Spacers are wanted for the frame of a robot's milling head. Four of them, on radius 50, hold two thick discs 148 mm apart, face to face.

Datum: the lower end. Each end stands in a Ø20.2 socket, 2 mm deep, and is held by an M8 screw on the axis that reaches 16 mm into the piece. Between the discs nothing comes within 1 mm of the socket's outline.

A cutter above the upper disc is knocked sideways with 114 N. The four together should let that disc sway by no more than 0.05 mm, and should weigh under 0.6 kg. All four in a frame must be equally long, or the spindle leans. The air is dry, with chips and some oil. Make 20 a year.

Sway and mass settle this piece together. A solid Ø20 bar, 152 long, in aluminium 6061-T6 acts as a beam fixed at both ends. Four give 4 × 12EI/L³ = 7,400 N/mm, so 114 N moves the disc by 0.015 mm. They weigh 0.49 kg. Steel would be stiffer, but would weigh 1.4 kg.

Necking the bar to Ø12 between the discs would save mass, but the sway would rise to about 0.11 mm. It stays one diameter, with no turning along its length.

The four posts of a frame are faced to length as a set, which keeps the upper disc parallel. Each end has an M8 thread 20 deep for the 16 mm of screw, two diameters of grip in aluminium. A 0.5 mm chamfer helps the ends into their sockets.

The model, in FreeCAD:

```python
"""Post."""

from math import radians, tan

import FreeCAD as App
import Part
from FreeCAD import Vector

PITCH = {1.6: 0.35, 3: 0.5, 4: 0.7, 5: 0.8, 6: 1, 8: 1.25}  # metric coarse threads
TAP_DRILL = {1.6: 1.25, 3: 2.5, 4: 3.3, 5: 4.2, 6: 5, 8: 6.8}
CLEAR_H = 148
POST_D = 20
POST_CHAMFER = 0.5
SOCKET_H = 2
POST_TAP = 20
POST_L = CLEAR_H + 2 * SOCKET_H


def hole(d, depth, point=False):
    drill = Part.makeCylinder(d / 2, depth, Vector(0, 0, -depth))
    if point:
        point_h = d / 2 / tan(radians(70))
        drill = drill.fuse(Part.makeCone(0, d / 2, point_h, Vector(0, 0, -depth - point_h)))
    return drill


def drilled_depth(size, depth):
    return depth + 3 * PITCH[size]


def tapped_hole(size, depth):
    thread = hole(size, depth)
    drill = hole(TAP_DRILL[size], drilled_depth(size, depth), point=True)
    return thread.fuse(drill).removeSplitter()


post = Part.makeCylinder(POST_D / 2, POST_L)
rims = [e for e in post.Edges if isinstance(e.Curve, Part.Circle)]
post = post.makeChamfer(POST_CHAMFER, rims)

tap = tapped_hole(8, POST_TAP)
post = post.cut(tap.translated(Vector(0, 0, POST_L)))
post = post.cut(tap.rotated(Vector(0, 0, 0), Vector(1, 0, 0), 180))

result = post.removeSplitter()
Part.show(result)
```
